Pupils' quadcopters carry a small computer beside the flight controller. It needs a deck of its own, above a plate crowded with bolts.

Datum: deck centre, rear to +y, mm.
- Computer, 56 x 85, 68 g, on spacers: M2.5 at (±24.5, -19) and (±24.5, 39).
- Its memory card sticks out under the middle of the rear edge, to y = 45, and is pulled by fingertip.
- Posts below: M3 at (±17, ±26).
- Clear width between the flight controller and the shell's bosses as the shell is lowered: 62.
- Landings reach 3 g. Bare solder joints face the deck.

The load is tiny: 0.068 x 9.81 x 3 = 2 N. What matters is that nothing shorts against the solder joints, so the deck is an insulator, 2 mm phenolic laminate, routed to shape in one pass.

At 56 x 86 mm it covers the computer's footprint and stays within the 62 mm gap. Posts and computer have separate holes, 3.2 and 2.7 mm, so the computer can be built onto its deck on the bench and fitted as a unit.

A notch 28 mm wide and 11 mm deep in the rear edge makes room for a fingertip under the card; with a straight edge the deck would cover most of it. A 40 mm square opening in the middle removes material that carries nothing. Outside corners are rounded to 3.5 mm.

CAD program (CadQuery, mm):

```python
"""Computer deck."""

import cadquery as cq

SIDES = (-1, 1)
CLEAR = {2: 2.2, 2.5: 2.7, 3: 3.2}  # screw: clearance hole, ISO 273 fine
PLATE_T = 2
DECK_W = 56
DECK_L = 86
DECK_NOTCH = (28, 11)  # a fingertip's room under the computer's card
DECK_POSTS = [(x * 17, y * 26) for x in SIDES for y in SIDES]
HEADER_AT = (24.5, 10)
COMPUTER_HOLES = [(x * HEADER_AT[0], HEADER_AT[1] + y * 29) for x in SIDES for y in SIDES[::-1]]  # 49 x 58 single-board computer pattern

notch = (
    cq.Workplane("XY")
    .center(0, DECK_L / 2)
    .rect(DECK_NOTCH[0], 2 * DECK_NOTCH[1])
    .extrude(PLATE_T)
)
window = cq.Workplane("XY").rect(40, 40).extrude(PLATE_T).edges("|Z").fillet(10)

result = (
    cq.Workplane("XY")
    .rect(DECK_W, DECK_L)
    .extrude(PLATE_T)
    .cut(notch)
    .edges("|Z")
    .fillet(3.5)
    .cut(window)
    .faces(">Z")
    .workplane(origin=(0, 0, PLATE_T))
    .pushPoints(DECK_POSTS)
    .hole(CLEAR[3])
    .pushPoints(COMPUTER_HOLES)
    .hole(CLEAR[2.5])
)
```
